A finger lever on top of an imaging cabinet swings a filter carrier inside its dark chamber. This shaft joins the two through the roof. Heights are from the carrier's upper face.

- Bearing: a fixed acetal bush, from height 0.2 to 25.0 mm, run dry. Its bore is 10.0 mm before the bush is pressed, 0.08 mm tight, into the 12 mm roof plate, which lies from height 10 to 22 mm.
- Carrier below and lever above: aluminium plates 4 mm thick, each with an 8.2 mm round hole that has two flats 6.2 mm apart. The flats of both are parallel. The lever's underside lies at 25.1 mm.
- Both plates are held without play in height and can be taken off, the carrier from inside the chamber.
- Swing: 96°, by hand, several times a day.
- Torque: 5.5 N at 58 mm from the axis.
- Tilting load: a sprung ball presses on the carrier with up to 13 N, 24 mm from the axis.
- As little light as possible may pass along the bush.
- 10 to 40 °C, damp air. Make 1,000 a year.

Lever and carrier must turn as one, run freely in a dry bush and come apart from either side. The shaft is turned from stainless 303, which cuts cleanly and doesn't rust in damp air.

The journal is 9.84 mm across, 0.16 mm under the bore as made. Pressed in, the bush closes by about 0.08 mm within the roof plate. The 0.08 mm of play left there still turns freely, and leaves light a gap of only about 0.04 mm all round over those 12 mm, and 0.08 mm over the rest of the bush's 24.8 mm. Tilted by the ball, the shaft bears on the bush at its lower end and at the top of the roof plate, 21.8 mm apart, with 13 x 24 / 21.8 = 14 N at each.

The shoulders are 25.1 mm apart, so clamping the plates leaves 0.3 mm of end play and can't pinch the bush.

At each end a stub of 8 mm with flats 6 mm apart carries the torque: 5.5 x 58 = 319 N·mm, about 60 N at the edges of the flats. The stubs are 3.8 mm long in 4 mm plates, so a washer clamps the plate and not the stub. Each has an M4 thread 8 mm deep; 1 mm of steel remains between thread and flat.

The model, in CadQuery:

```python
"""Filter shaft."""

import cadquery as cq

TOP_Z = 771
PLATE = (212, 166, 12)
PLATE_TOP = TOP_Z + PLATE[2]
FLANGE = (28, 3)
ARM = 4
SHAFT_D, SHAFT_PLAY, SHAFT_TAP, STUB_D, STUB_FLAT, STUB_LONG = 10, 0.16, 8, 8, 3, ARM - 0.2
CARRIER_TOP = TOP_Z - 10
LEVER_Z = PLATE_TOP + FLANGE[1] + 0.1
SHAFT_LONG = LEVER_Z - CARRIER_TOP


def keyed(long):
    """The round with two flats that carrier and lever sit on."""
    flats = cq.Workplane("XY").rect(2 * STUB_FLAT, 20).extrude(long)
    return cq.Workplane("XY").circle(STUB_D / 2).extrude(long).intersect(flats)


result = (
    cq.Workplane("XY")
    .circle((SHAFT_D - SHAFT_PLAY) / 2)
    .extrude(SHAFT_LONG)
    .union(keyed(SHAFT_LONG + 2 * STUB_LONG).translate((0, 0, -STUB_LONG)))
    .faces(">Z")
    .workplane()
    .cboreHole(3.3, 4, SHAFT_TAP, depth=SHAFT_TAP + 2.5)
    .faces("<Z")
    .workplane()
    .cboreHole(3.3, 4, SHAFT_TAP, depth=SHAFT_TAP + 2.5)
)
```
